The robot's two hips and its waist each turn in a crossed roller bearing, 30 x 55 x 10 mm. I need the piece that holds the bearing's inner ring down on its neck, three a year.

Measure from the inner ring's upper face. The ring's face runs from 30 to 38 mm in diameter, and the outer ring, which turns against it, starts right beyond. The aluminium neck inside the ring is 30 mm in diameter and ends 0.3 mm below the datum. It has a 17 mm bore in its middle, through which a 17 mm steel shaft passes. The rest of its end face is free for threads. A cover closes the space 8 mm above the datum, and fasteners must fit under it too.

The worst load is a tilt of 40 N m, when the robot stands on one foot.

A flat ring does this job. Its outside is 35 mm, which covers 2.5 mm of the inner ring all round and stays 1.5 mm inside the outer ring. The 17.5 mm bore clears the shaft.

The neck stops 0.3 mm short, so the clamp presses on the bearing and not on the neck. It therefore bridges a gap, and height is scarce: 4 mm of ring and 3 mm of screw head leave 1 mm under the cover. I use 42CrMo4 for stiffness at that thickness.

Eight M3 on a 23.5 mm circle fit between shaft and bearing. To keep the joint closed under 40 N m all round takes about 2 × 40 / 0.016 = 5 kN in all, or 0.6 kN a screw, so they needn't be tightened fully. The ring is turned from bar and drilled.

The model, in CadQuery:

```python
"""Bearing clamp."""

import cadquery as cq

CLEAR = {2: 2.4, 3: 3.4, 4: 4.5, 5: 5.5, 6: 6.6}
BEARINGS = {"6903": dict(d=17, D=30, b=7, shoulder=21, lip=26.5),
            "3010": dict(d=30, D=55, b=10, shoulder=35, lip=49)}  # 3010: sealed crossed roller bearing 30x55x10, static rating 8.3 kN
NEAR = BEARINGS["6903"]
ROLLER = BEARINGS["3010"]
ROLLER_SCREWS = 8
CLAMP_T, CLAMP_PCD = 4, 23.5

clamp = (
    cq.Workplane("XY")
    .circle(ROLLER["shoulder"] / 2)
    .circle((NEAR["d"] + 0.5) / 2)
    .extrude(CLAMP_T)
    .cut(
        cq.Workplane("XY")
        .polarArray(CLAMP_PCD / 2, 180 / ROLLER_SCREWS, 360, ROLLER_SCREWS)
        .circle(CLEAR[3] / 2)
        .extrude(CLAMP_T)
    )
)

result = clamp
```
